A robot's wheel leg hangs from this shaft and is turned by it, with up to 90 N·m, while 2,500 N pushes up along the axis and 770 N acts sideways at the ground, 520 mm below the datum. With Z 0 on the leg arm's top face, the arm has a 30 mm pilot bore, four 9 mm holes on a 56 mm circle, at 45° to X and Y, and a 6 mm dowel on +Y of that circle; above come a 42 × 55 × 7 lip seal at Z 9, taper rollers 32007 at Z 21 to 39 and 32006 at Z 63 to 80, a ring keyed 5 mm wide toward +X up to Z 92, then an MB6 tab washer and KM6 nut. A reducer's DIN 5480 18 × 1.25 × 13 shaft enters from above down to Z 75, its shoulder is at Z 105, a 74 mm bore surrounds Z 4 to 9, and 160 are needed a year for muddy work.

Bending at the lower bearing decides the steel. 770 N × 544 mm on a 35 mm section with a 19 mm bore gives 109 MPa, reversing as the robot drives to and fro. 42CrMo4 carries that with ample reserve, but not in a sharp corner: one left by a tool with a 0.2 mm nose would treble it. So the inner corners at Z 21 and Z 51 have a radius of 0.8 mm, which holds the peak at Z 21 to about 2.2 times the 109, or 240 MPa, and which the 32007's 1 mm bore chamfer clears.

A 72 mm flange, 8 mm thick, takes four M8 threads and the dowel, and a 3 mm pilot centres the arm. Above it the diameters fall from 42 to 35 to 30 mm, so seal and bearings go on from one end; the 32007 is pressed on, as its seat is 0.02 mm oversize. One 5 mm slot serves both the ring's key and the washer's tab.

The splined socket is 30 mm deep. At 90 N·m its flanks bear 34 MPa if three quarters of the teeth share the load. The wider bore below lets the broach run out, and a seat at the foot takes a plug against water.

Journals, seal land and thread are turned in one chucking, then the bearing seats and the seal land are ground and the rest zinc plated. The land is plunge ground, as a turned spiral would carry water and grit past the lip.

CAD program (build123d, mm):

```python
"""Steering shaft. Heights are measured from the ground: the brief's Z 0, the arm's top face, is at 520 here."""

from functools import cache
from math import cos, pi, radians, sin, tan
from build123d import *

ARM_TOP = 520
FLANGE_D, FLANGE_TOP, FLANGE_CIRCLE, PILOT_D = 72, 528, 56, 30
STEER_BEARING, UPPER_BEARING, STEER_SEAL = (35, 62, 18, 14), (30, 55, 17, 13), (42, 55, 7)
LOWER_Z = 541
UPPER_Z = 583
LOCKNUT_Z = 612
SHAFT_TOP = 624
LOWER_TOP, TARGET_Z = LOWER_Z + STEER_BEARING[2], UPPER_Z + UPPER_BEARING[2]
TARGET_KEY = (5, 12)
STEER_LOCK = (38, 49, 1.25, 5, 3)
SHAFT_FOOT, SHAFT_STEP, SHAFT_SOCKET, SHAFT_BORE = ARM_TOP - 3, LOWER_TOP + 12, SHAFT_TOP - 30, 19
SHAFT_PLUG = (22, 5)  # DIN 443 cup plug in the shaft's foot
SHAFT_RELIEF = (UPPER_BEARING[0] - 2.4, LOCKNUT_Z - 4, LOCKNUT_Z - 1)  # diameter and heights, under M30 x 1.5
SHAFT_FILLET = 0.8  # in the inner corners under the 32007 and at the step above it; clears the bearing's 1 mm chamfer
MODULE = 1.25
REDUCER_SPLINE = (18, 13)
TIGHT = 0.02
DOWN = (Align.CENTER, Align.CENTER, Align.MAX)


def polar(d, angles, z=0):
    return [Pos(d / 2 * cos(radians(a)), d / 2 * sin(radians(a)), z) for a in angles]


def ring(d, count, z=0, start=45):
    return polar(d, [start + 360 * k / count for k in range(count)], z)


def holes(places, d, depth):
    with Locations(*places):
        Cylinder(d / 2, depth, align=DOWN, mode=Mode.SUBTRACT)


def plate(points, thick, on=Location(), round_off=0, mode=Mode.ADD):
    """An outline extruded along Z of its place."""
    with BuildSketch(Plane(on)) as outline:
        area = sum(a[0] * b[1] - a[1] * b[0] for a, b in zip(points, [*points[1:], points[0]]))
        Polygon(*(points if area > 0 else points[::-1]), align=None)
        if round_off:
            fillet(outline.vertices(), round_off)
    extrude(outline.sketch, thick, mode=mode)


def turned(*points, mode=Mode.ADD):
    """A section revolved about Z. Each point is diameter and height, and may add a chamfer."""
    corners = [Vector(p[0] / 2, p[1]) for p in points]
    outline = []
    for k, (p, here) in enumerate(zip(points, corners)):
        beside = (corners[k - 1], corners[(k + 1) % len(corners)])
        outline += [here + (other - here).normalized() * p[2] for other in beside] if len(p) > 2 else [here]
    with BuildSketch(Plane.XZ) as section:
        Polygon(*outline, align=None)
    revolve(section.sketch, Axis.Z, mode=mode)


def spline_outline(d, teeth, bore):
    """A DIN 5480 spline, as the shaft or as its bore."""
    # its involute flanks are drawn straight
    mean = (d - 1.1 * MODULE) / 2
    tip, root, play = (d / 2, d / 2 - MODULE, 0.02) if bore else (d / 2 - 0.1 * MODULE, d / 2 - 1.1 * MODULE, 0)
    flank = [(r, pi / 2 / teeth + (play - (r - mean) * tan(radians(30))) / mean) for r in (root, tip)]
    tooth = [*[(r, -a) for r, a in flank], *flank[::-1]]
    return [(r * cos(a + 2 * pi * k / teeth), r * sin(a + 2 * pi * k / teeth)) for k in range(teeth) for r, a in tooth]


def splined(spline, z0, z1, mode=Mode.ADD):
    plate(spline_outline(*spline, mode == Mode.SUBTRACT), z1 - z0, Pos(0, 0, z0), mode=mode)


def tab_slot(d, lock, z0, z1):
    """The slot for a tab washer, along a shaft on its +X side; the cutter's centre runs from z0 to z1."""
    width, depth = lock[3:]
    with BuildSketch(Plane.YZ.offset(d / 2 - depth)) as slot:
        with Locations((0, (z0 + z1) / 2)):
            SlotCenterToCenter(abs(z1 - z0), width, rotation=90)
    extrude(slot.sketch, 2 * depth, mode=Mode.SUBTRACT)


@cache
def make_steering_shaft():
    """At 90 N m its spline bears 34 MPa. One slot, square to the dowel, takes the keyed ring's key and the washer's tab; a cup plug shuts its bore from below."""
    lower, upper, land, pilot = STEER_BEARING[0] + TIGHT, UPPER_BEARING[0], STEER_SEAL[0], PILOT_D - 0.03
    (neck, relief, thread_end), socket, seat = SHAFT_RELIEF, REDUCER_SPLINE[0] - 2 * MODULE, SHAFT_FOOT + SHAFT_PLUG[1]
    with BuildPart() as part:
        turned((pilot, SHAFT_FOOT, 0.5), (pilot, ARM_TOP), (FLANGE_D, ARM_TOP, 0.5), (FLANGE_D, FLANGE_TOP, 0.5), (land, FLANGE_TOP), (land, LOWER_Z, 1),
               (lower, LOWER_Z), (lower, SHAFT_STEP, 1), (upper, SHAFT_STEP), (upper, relief), (neck, relief), (neck, thread_end), (upper, thread_end), (upper, SHAFT_TOP, 1),
               (socket, SHAFT_TOP, 1), (socket, SHAFT_SOCKET), (SHAFT_BORE, SHAFT_SOCKET), (SHAFT_BORE, seat), (SHAFT_PLUG[0], seat), (SHAFT_PLUG[0], SHAFT_FOOT, 0.5))
        corners = [(lower, LOWER_Z), (upper, SHAFT_STEP)]
        fillet([e for e in part.edges().filter_by(GeomType.CIRCLE) if any(abs(2 * e.radius - d) + abs(e.center().Z - z) < 0.01 for d, z in corners)], SHAFT_FILLET)
        splined(REDUCER_SPLINE, SHAFT_SOCKET, SHAFT_TOP, Mode.SUBTRACT)
        tab_slot(upper, STEER_LOCK, TARGET_Z + TARGET_KEY[0] / 2, SHAFT_TOP)
        holes(ring(FLANGE_CIRCLE, 4, FLANGE_TOP), 8, FLANGE_TOP - ARM_TOP)
        holes(polar(FLANGE_CIRCLE, [90], FLANGE_TOP), 6, FLANGE_TOP - ARM_TOP)
    return part.part


result = make_steering_shaft()
```
